Job: carry the drive from a small gear motor to the wheel that turns a drone's sensor head.

Heights are from the lower face of the wheel's teeth.

- Motor shaft: 2 mm across with a flat 0.6 mm from its centre, standing from 0 to 2.4 mm. The motor's case ends 0.4 mm below 0.
- Wheel: acetal, 20 involute teeth of module 0.5 and 20°, 2.4 mm wide. Its axis is 8 mm from the shaft.
- A fixed ceiling lies 4.3 mm up. Once the unit is closed nobody can reach inside, so the part must not work its way off the shaft.
- The motor's clutch slips at 0.02 N m, also when someone turns the head by hand.
- It runs without grease, in both directions.
- 50,000 a year.

With a centre distance of 8 mm and 20 teeth of module 0.5 on the wheel, this gear has 12. Its pitch radius is 3 mm, so the clutch limits the tooth force to 0.02 / 0.003 = 7 N. On teeth 2.4 mm wide that is about 7 / (2.4 × 0.5 × 0.245) = 24 MPa at the root, which moulded PA6 bears. Nylon on acetal also wears less than acetal on itself when dry. The teeth are 0.08 mm thin for backlash.

The bore copies the shaft with its flat and is 0.04 mm tight on the diameter, so the gear presses on. A press fit in nylon can relax, so I don't rely on it alone. A 4 mm hub rises above the teeth to 4.0 mm and ends 0.3 mm under the ceiling. If the gear creeps upward it meets the ceiling with most of its width still in mesh.

The gate sits on the lower face, between flat and tooth roots.

CAD program (build123d, mm):

```python
"""Pan pinion, on the motor shaft's axis. The lower face of the teeth, the brief's height 0, is at z = 75 here. The hub ends just under the fixed ceiling, so that the gear can't leave the shaft"""

import math
from build123d import *

WALL = 1.2
PLAY = 0.1
DECK_SEAT = 66.8
BASE = [(DECK_SEAT, -19.5, 18, 13.3), (71, -17.6, 17, 12.4), (80.5, -11.5, 9.9, 9.6)]  # height, rear, front, half width
MODULE = 0.5
PINION_TEETH = 12
GEAR_LOW = 75
GEAR_WIDTH = 2.4


def tan(degrees):
    return math.tan(math.radians(degrees))


def polar(radius, degrees, centre=(0, 0)):
    return centre[0] + radius * math.cos(math.radians(degrees)), centre[1] + radius * math.sin(math.radians(degrees))


def outline(corners, z=0, inset=0):
    """A closed wire through corners (x, y, radius) that run anticlockwise, moved in by inset."""
    points, runs = [Vector(c[0], c[1], z) for c in corners], []
    for k, corner in enumerate(corners):
        a, b = (points[k] - points[k - 1]).normalized(), (points[(k + 1) % len(points)] - points[k]).normalized()
        left_a, left_b = Vector(-a.Y, a.X), Vector(-b.Y, b.X)
        tip = points[k] + (left_a + left_b) * (inset / (1 + a.dot(b)))
        turn = math.atan2(a.cross(b).Z, a.dot(b))
        radius = max(corner[2] - math.copysign(1, turn) * inset, 0.2) if len(corner) > 2 and corner[2] else 0
        reach = radius * math.tan(abs(turn) / 2)
        runs.append((tip - a * reach, tip + (b - a).normalized() * (radius / math.cos(turn / 2) - radius), tip + b * reach))
    edges = []
    for k, (start, middle, end) in enumerate(runs):
        if (end - start).length > 1e-6:
            edges.append(Edge.make_three_point_arc(start, middle, end))
        edges.append(Edge.make_line(end, runs[(k + 1) % len(runs)][0]))
    return Wire(edges)


def rectangle(x0, x1, y0, y1, r=0):
    x0, x1, y0, y1 = *sorted((x0, x1)), *sorted((y0, y1))
    return [(x0, y0, r), (x1, y0, r), (x1, y1, r), (x0, y1, r)]


def prism(corners, z0, z1, draft=1, inset=0):
    """The outline at z0, narrowing by the draft toward z1."""
    if not draft:
        return Solid.extrude(Face(outline(corners, z0, inset)), (0, 0, z1 - z0))
    return Solid.make_loft([outline(corners, z0, inset), outline(corners, z1, inset + abs(z1 - z0) * tan(draft))], ruled=True)


def slab(x0, x1, y0, y1, z0, z1, r=0, draft=0):
    return prism(rectangle(x0, x1, y0, y1, r), z0, z1, draft)


def post(x, y, z0, z1, d, draft=0):
    """A round post of diameter d at z0, narrowing by the draft toward z1."""
    plane, height = Plane((x, y, z0), x_dir=(1, 0, 0), z_dir=(0, 0, z1 - z0)), abs(z1 - z0)
    return Solid.make_cone(d / 2, d / 2 - height * tan(draft), height, plane) if draft else Solid.make_cylinder(d / 2, height, plane)


WHEEL_TOP = BASE[2][0] - WALL - PLAY


def gear_outline(teeth, turn=0.0):
    """Involute teeth of 20 degrees, with backlash."""
    pitch = MODULE * teeth / 2
    base, tip, root = pitch * math.cos(math.radians(20)), pitch + MODULE, pitch - 1.25 * MODULE
    involute = lambda r: math.degrees(math.tan(math.acos(base / r)) - math.acos(base / r))
    half = lambda r: 90 / teeth - math.degrees(0.04 / pitch) + involute(pitch) - involute(max(r, base))
    edges, radii = [], (root, base, (base + tip) / 2, tip)
    for k in range(teeth):
        middle = turn + 360 * k / teeth
        up, down = ([polar(r, middle + side * half(r)) for r in radii] for side in (-1, 1))
        following = polar(root, middle + 360 / teeth - half(root))
        edges += [Edge.make_line(*up[:2]), Edge.make_three_point_arc(*up[1:]), Edge.make_line(up[3], down[3]), Edge.make_three_point_arc(*down[:0:-1]), Edge.make_line(down[1], down[0]), Edge.make_line(down[0], following)]
    return Face(Wire(edges))


def pan_shaft(play, z0, z1):
    return post(0, 0, z0, z1, 2 + 2 * play) - slab(0.6 + play, 3, -3, 3, 60, 100)


with BuildPart() as pinion:
    extrude(Pos(0, 0, GEAR_LOW) * gear_outline(PINION_TEETH, 180 / PINION_TEETH), GEAR_WIDTH, dir=(0, 0, 1))
    add(post(0, 0, GEAR_LOW + 1, WHEEL_TOP - 0.2, 4))
    add(pan_shaft(-0.02, GEAR_LOW - 1, WHEEL_TOP), mode=Mode.SUBTRACT)

result = pinion.part
```
